- Keeps water out where a metal heat sink closes an opening in the floor of a robotic mower's electronics box. The mower is hosed from all sides.
- Datum: centre of the opening.
- Floor: flat underside, opening 64 × 64 mm with 6 mm corners.
- Heat sink: flat face below the floor, with a 63.6 mm square spigot, 3.2 mm high, that reaches 0.8 mm into the opening. The plate reaches 56 mm to each side, 59 mm forward and 72 mm rearward.
- Gap between the two faces: 2.4 mm, set by solid 9 mm bosses at eight screws. These stand at x ±57.5, y −30; ±59, 36; ±49.5, −56; ±49.5, 65.
- The heat sink runs about 26 K above the air, so up to some 65 °C.
- 60,000 a year.

The joint has a fixed 2.4 mm gap and only screws at a distance to close it, so the seal must be soft. I use closed-cell EPDM foam: it takes up little water, and it stands 65 °C.

The sheet is 3.5 mm thick. The bosses stop it at 2.4 mm, a squeeze of (3.5 − 2.4) / 3.5 = 31%, whatever the screw torque.

The inside is 63.7 mm square, so the spigot's foot centres it and no glue is needed. The outside is 78 mm square, which leaves a band 7.15 mm wide on each side. That ends 14 mm short of the nearest boss and keeps the push on the floor low.

It is a plain ring without screw holes, cut from sheet with a steel-rule die.

CAD program (build123d, mm):

```python
"""Sink gasket."""

from math import copysign, radians, sin, tan
from build123d import *

FOAM = 3.5


def rect(x, y, wide, long, r=0):
    return [(x + u * wide / 2, y + v * long / 2, r) for u, v in ((1, -1), (1, 1), (-1, 1), (-1, -1))]


def contour(corners, z=0, inset=0, rise=0):
    """A closed wire through anticlockwise corners (x, y, radius), moved in by inset, in the plane z + rise * y."""
    count, moved, edges = len(corners), [], []
    for k, (x, y, r) in enumerate(corners):
        here = Vector(x, y)
        a, b = (here - Vector(*corners[k - 1][:2])).normalized(), (Vector(*corners[(k + 1) % count][:2]) - here).normalized()
        p = here + Vector(-a.Y - b.Y, a.X + b.X) * (inset / (1 + a.dot(b)))
        moved.append((Vector(p.X, p.Y, z + rise * p.Y), r and max(r - copysign(1, a.cross(b).Z) * inset, 0.3)))
    bends = []
    for k, (p, r) in enumerate(moved):
        a, b = (moved[k - 1][0] - p).normalized(), (moved[(k + 1) % count][0] - p).normalized()
        half = radians(a.get_angle(b)) / 2
        bends.append((p + a * (r / tan(half)), p + (a + b).normalized() * (r / sin(half) - r), p + b * (r / tan(half))) if r else (p,))
    for k, bend in enumerate(bends):
        if len(bend) > 1:
            edges.append(Edge.make_three_point_arc(*bend))
        edges.append(Edge.make_line(bend[-1], bends[(k + 1) % count][0]))
    return Wire(edges)


outer = rect(0, 0, 78, 78, 11)
inner = [rect(0, 0, 63.7, 63.7, 6)]
thick = FOAM
holes = ()

with BuildPart() as sheet:
    with BuildSketch():
        add(Face(contour(outer)))
        for corners in inner:
            add(Face(contour(corners)), mode=Mode.SUBTRACT)
        for x, y, d in holes:
            with Locations((x, y)):
                Circle(d / 2, mode=Mode.SUBTRACT)
    extrude(amount=thick)

result = sheet.part
```
